Under each drive gearbox of a tracked base, a cover closes the mounting bracket below and behind, and stiffens it. Sixty are needed a year. Measure from the gearbox axis.

- The gearbox case is 216 mm in diameter and slides in along its axis.
- In front, an upright plate has its rear face 167.5 mm ahead of the axis and its lower edge 44.4 mm below it.
- An upper cover of 6 mm sheet ends level with the axis, with its inner face 112 mm behind it.
- The cover reaches 132 mm inboard from the outer face of the 25 mm mounting flange, whose outline can follow it.
- Nothing may hang more than 130 mm below the axis.
- The track can pull the bracket forward with 99 kN, 117.5 mm outboard of the flange's middle. Stones strike from below.

A rolled shell would follow the gearbox most closely, but three press-brake bends come near enough. I use 6 mm S355, laser-cut and folded, which welds to the flange, front plate and upper cover and makes the bracket a closed shape.

The nearest flats lie 112 mm from the axis, 4 mm clear of the case. A 5 mm fillet between sheet and flange would stand 1 mm in the case's way, so inside, at these flats, its toe is ground back to 3 mm from the sheet before the gearbox goes in. The lowest face is then 118 mm below the axis. From there the sheet rises forward at 32° to meet the front plate just above its lower edge. Its end is cut square, so the outer corner touches the plate and the inner one stands about 3 mm off, leaving a groove for the weld. Behind, two 45° bends bring it upright to the upper cover's edge. All bends have an 8 mm inside radius.

CAD program (CadQuery, mm):

```python
"""Lower hood, drawn upside down: from the gearbox axis x points rearward and y down; z = 0 is the middle of its width."""

import math
import cadquery as cq

PITCH = 52.5
LINKS = 78
TEETH = 18
CENTRES = (LINKS - TEETH) * PITCH / 2
DRIVE_Y = CENTRES / 2
DECK_L = 1190
DECK_Y = 5
DECK_REAR = DECK_Y + DECK_L / 2
SHEET_T = 6
BEND_R = 8
HOOD_X = 388
HOOD_OUT = 520
HOOD_IN = 112
LOWER_SLOPE = 32
END_PLATE_T = 20
BRACKET_L = DRIVE_Y - DECK_REAR - END_PLATE_T


def bent(line, width, thick=SHEET_T, radius=BEND_R):
    """Bent sheet, centred on z = 0; line runs along its inner face and turns to the right at each corner."""
    points = [cq.Vector(*p) for p in line]
    normals = [cq.Vector(a.y - b.y, b.x - a.x).normalized() for a, b in zip(points, points[1:])]
    mitres = [normals[0], *((m + n) * (1 / (1 + m.dot(n))) for m, n in zip(normals, normals[1:])), normals[-1]]
    outer = [p + m * thick for p, m in zip(points, mitres)]

    def at(corners):
        return lambda edge: any((edge.Center() - p).Length < 0.01 for p in corners)

    sheet = cq.Workplane("XY").polyline(points + outer[::-1]).close().extrude(width / 2, both=True)
    sheet = sheet.edges("|Z").filter(at(points[1:-1])).fillet(radius)
    return sheet.edges("|Z").filter(at(outer[1:-1])).fillet(radius + thick)


def hood_line(slope, short=1):
    """Inner face from the front plate over the level flat (lowest in use) to the rear flat's end, level with the axis."""
    inside = HOOD_IN
    facet, start = inside * math.tan(math.pi / 8), short * SHEET_T * math.sin(math.radians(slope)) - BRACKET_L
    return [(start, inside + (start + facet) * math.tan(math.radians(slope))), (-facet, inside), (facet, inside), (inside, facet), (inside, 0)]


result = bent(hood_line(LOWER_SLOPE), HOOD_OUT - HOOD_X)
```
